When a sewer robot is let down a manhole, it hangs from two wire loops. This part ties the lower end of the left loop to the deck. Heights are from the deck's top face, sideways sizes from the robot's centreline.
- Loop end: a 6 mm pin with a 13 mm collar outside and a spring clip inside, 4.9 mm apart. It must turn freely and come out by hand.
- Pin's place: 34.5 mm out and 11.5 mm up, pointing outward and rising 6°.
- Deck: flat, its edge at 35.5 mm, with a raised centre out to 22.5 mm. It has two M3 screw places 31.5 mm out, 16.5 mm ahead of the pin and 24.5 mm behind.
- Load: 50 N upward, 46 mm out along the pin, if one loop carries everything.
- Sewage and knocks.
- Quantity: 20 a year.

The pin is a long lever, so the eye has to resist tipping more than lifting: 50 N at 46 mm is 2.3 N m. It tips about the foot's inner edge, only 4.8 mm inside the screws. About that edge the load has 53 mm of lever, which puts about 330 N on the nearer M3 screw. That is well within the screw's strength, even with a jerk.

An upright plate, 4.5 mm thick, fits between collar and clip with a little play, and its 6.2 mm hole lets the pin turn. The clip has to turn with it, and the foot's top lies only 7 mm below the pin's axis. An R-clip, which reaches 11 mm from that axis one way and 20 mm the other, would strike the foot and stop the pin after about 60°. Cutting the foot away wouldn't help, since the deck itself lies only 11.5 mm below. So the loop's designer is asked for a ring cotter of 1.5 mm spring wire, no more than 6.5 mm from the axis all round. Its leg goes through the pin's cross hole, and its loop snaps round the pin and comes off by hand. Half the pin, the wire and the bend between leg and loop take about 3 + 1.5 + 1 = 5.5 mm, which clears the foot by 1.5 mm. Without such a clip the pin can't turn right round, so that must be settled before the eye is made. The plate is 14 mm wide, so the collar bears on metal all round. It leans 6°, which gives the pin its rise.

A foot 51 mm long and about 4 mm thick reaches both screw places, and countersinks keep the heads out of the loop's way. The part is milled from a block of 316 stainless, since a coating would wear off under the pin. The foot's underside is faced at 6° on an angle plate.

The model, in build123d:

```python
"""Left deck eye.

Drawn in its own frame: from the inner mouth of the pin's hole, x outward along the pin, y to the rear, z square to both, so the deck lies 6 degrees askew.
The sizes that place it on the robot are from the floor, 81 mm under the deck's top face, from the centreline and from the middle axle.
"""

from build123d import *

CLEAR = {2: 2.4, 2.5: 2.9, 3: 3.4, 4: 4.5, 5: 5.5}
deck_z = 78
lid_t = 3
lid_screw_x = 31.5
eye_screws_y = (-74.5, -33.5)
eye_y, eye_z, eye_x, eye_t, eye_r, eye_tilt, eye_foot = -58, 92.5, 34.5, 4.5, 7, 6, 4
bridle_pin_d = 6
X, Y, Z = Vector(1, 0, 0), Vector(0, 1, 0), Vector(0, 0, 1)
FOOT = (Align.CENTER, Align.CENTER, Align.MIN)


def outline(*corners):
    """A polygon; a third number rounds that corner."""
    with BuildSketch() as sketch:
        Polygon(*[c[:2] for c in corners], align=None)
        for u, v, r in [c for c in corners if len(c) == 3]:
            fillet(sketch.vertices().sort_by_distance((u, v, 0))[0], r)
    return sketch.sketch


def oblong(us, vs, r=0):
    (u0, u1), (v0, v1) = sorted(us), sorted(vs)
    return outline(*[(*c, r) if r else c for c in ((u0, v0), (u1, v0), (u1, v1), (u0, v1))])


def station(axis, at):
    """The sketch plane square to an axis: (y, z) for X, (x, z) for Y, (x, y) for Z."""
    return Plane.YZ.offset(at) if axis == X else Plane.XZ.offset(-at) if axis == Y else Plane.XY.offset(at)


def pad(sketch, axis, a, b, mode=Mode.ADD):
    extrude(station(axis, min(a, b)) * sketch, amount=abs(b - a), dir=axis, mode=mode)


def mouths(points, axis, at, way):
    """A plane for each hole that starts at this station and runs along the axis (way 1) or against it (way -1)."""
    return [Plane(station(axis, at).from_local_coords(p), z_dir=axis * way) for p in points]


def drill(planes, d, depth, sink=0):
    """Holes; sink is the diameter of a 90 degree countersink or lead-in."""
    with Locations(*planes):
        Cylinder(d / 2, depth, align=FOOT, mode=Mode.SUBTRACT)
        if sink:
            Cone(sink / 2, d / 2, (sink - d) / 2, align=FOOT, mode=Mode.SUBTRACT)


def eye_frame(s):
    """A deck eye leans inward, so that the bridle leaves it rising; its origin is the mouth of its hole."""
    return Plane(Pos(s * eye_x, eye_y, eye_z) * Rot(0, -s * eye_tilt, 0))


def eye_screws(s):
    """The countersinks of a deck eye, in its own frame, looking down."""
    return [Plane(eye_frame(s).location.inverse() * p.location) for p in mouths([(s * lid_screw_x, y) for y in eye_screws_y], Z, deck_z + lid_t + eye_foot, -1)]


s = 1

ends = (eye_screws_y[0] - 5 - eye_y, eye_screws_y[1] + 5 - eye_y)
with BuildPart() as eye:
    pad(outline((-eye_r, -eye_r), (eye_r, -eye_r), (eye_r, eye_r, 5), (-eye_r, eye_r, 5)), X, 0, s * eye_t)
    pad(oblong((-s * 9, s * eye_t), ends, 2), Z, -2 * eye_r, -eye_r)
    split(bisect_by=eye_screws(s)[0].offset(eye_foot), keep=Keep.BOTTOM)
    drill([p.offset(-0.8) for p in eye_screws(s)], CLEAR[3], eye_foot + 0.8, 2.24 * 3 + 1.6)
    drill(mouths([(0, 0)], X, 0, s), bridle_pin_d + 0.2, eye_t)

result = eye.part
```
